One person pushes and steers a loaded welding cart of up to 270 kg by this grip, with gloved hands and up to 500 N. Two brackets hold its ends in blind sockets of 25.3 mm diameter. From the middle of the grip, the sockets open at 122 mm and end at 144.2 mm on each side. A vertical 4 mm spring pin crosses each socket on its axis, 133 mm from the middle. The cart lives in a workshop, and 200 are built a year.

Between the pins the bar is a beam of 266 mm. With 500 N at its middle the moment is 500 x 266 / 4 = 33 N m. Steel tube of 25 x 1.5 mm has a section modulus of 614 mm³, so it sees 54 MPa against 235 MPa yield. A solid bar would only add mass.

The tube is sawn to 288 mm, which leaves 0.2 mm at each socket floor, and 244 mm stays free for the hands. Its 25 mm diameter slides into the sockets with 0.3 mm of play. The 4 mm cross holes sit 11 mm from the ends, where bending is least, and the pins stop the bar from turning and sliding. It is powder-coated against rust.

CAD program (FreeCAD, mm):

```python
"""Handle bar."""

import FreeCAD as App
import Part
from FreeCAD import Vector

GRIP_D = 25
GRIP_WALL = 1.5
GRIP_L = 288
GRIP_X = 166
GRIP_PIN = 4
GRIP_PIN_AT = -33

ALONG_X = Vector(1, 0, 0)
BAR_PIN_HOLES = [Vector(side * (GRIP_X + GRIP_PIN_AT), 0, GRIP_D / 2) for side in (-1, 1)]

end = Vector(-GRIP_L / 2, 0, 0)
part = Part.makeCylinder(GRIP_D / 2, GRIP_L, end, ALONG_X)
part = part.cut(Part.makeCylinder(GRIP_D / 2 - GRIP_WALL, GRIP_L, end, ALONG_X))
for hole in BAR_PIN_HOLES:
    part = part.cut(
        Part.makeCylinder(GRIP_PIN / 2, GRIP_D + 2, hole + Vector(0, 0, 1), Vector(0, 0, -1))
    )

result = part
Part.show(result)
```
